Two upright posts, 270 mm apart, join the foot plate and the head plate of a rover's soil drill, whose facing sides are 680 mm apart; both plates have holes for one M5 screw on each post's axis. A stay to the rover's deck meets one post's front 210 mm above the foot plate and is held by an M5 screw from behind, end switches 8 mm deep must be set at any height on the inner face, and the drill's carriage passes 20 mm beside the posts' axes and 16 mm in front of one. The feed pulls with 300 N, 45 mm in front of the posts' plane and 58 mm to the side of the feed screw, and the auger's motor, on the carriage, turns against the soil with up to 12 Nm; two posts are needed a year.

The switches must slide, both ends need a thread and the carriage leaves 20 mm. A 20 mm square T-slot extrusion answers all three. Its face lies 10 mm from the carriage's path, so an 8 mm switch fits between, and the slot holds it at any height.

The offset pull makes 13.5 Nm one way and 17.4 Nm the other. If the two posts took all of it without the drill's guide rods, each would see 6.8 and 8.7 Nm. On about 750 mm³ that adds up to 21 MPa at a corner. The auger's 12 Nm push one post forward and the other back with 44 N each. If all of that acted at the head plate, 680 mm up, it would bend each post's foot with 30 Nm, another 40 MPa. Together that is 61 MPa, little more than a third of the 170 MPa at which 6063-T6 yields.

The bar is sawn to 680 mm, and the cut must be square, since the two ends set the plates parallel. The core is tapped M5, 14 mm deep, at both ends. A 5.5 mm cross hole at 210 mm takes the stay's screw. Both posts have it, so they are the same piece.

The model, in CadQuery:

```python
"""Drill post."""

import cadquery as cq

CLEARANCE = 180
DECK_Z = 380
PROFILE = 20
POST_LENGTH = 680
CLEAR = {2: 2.4, 3: 3.4, 4: 4.5, 5: 5.5, 6: 6.6, 8: 8.5}

HALF = PROFILE / 2
STAY_Z = DECK_Z + HALF

# The section of a T-slot extrusion: 20 series, slot 5, core 4.2.
half = [(2.5, 10.5), (2.5, 8.2), (5.8, 8.2), (5.8, 6.9), (2.6, 3.7)]
slot = (
    cq.Workplane("XY")
    .polyline(half + [(-x, y) for x, y in half[::-1]])
    .close()
    .extrude(POST_LENGTH)
)
part = (
    cq.Workplane("XY")
    .rect(PROFILE, PROFILE)
    .extrude(POST_LENGTH)
    .edges("|Z")
    .fillet(1.5)
)
for turn in (0, 90, 180, 270):
    part = part.cut(slot.rotate((0, 0, 0), (0, 0, 1), turn))
part = part.cut(cq.Workplane("XY").circle(2.1).extrude(POST_LENGTH))

# M5 threads in the core, at both ends. Threads are drawn at their major diameter.
depth = 14
part = part.cut(cq.Workplane("XY").circle(5 / 2).extrude(depth))
part = part.cut(cq.Workplane("XY", origin=(0, 0, POST_LENGTH - depth)).circle(5 / 2).extrude(depth))

cross_hole = (
    cq.Workplane("XZ", origin=(0, HALF, STAY_Z - CLEARANCE))
    .circle(CLEAR[5] / 2)
    .extrude(PROFILE)
)
result = part.cut(cross_hole)
```
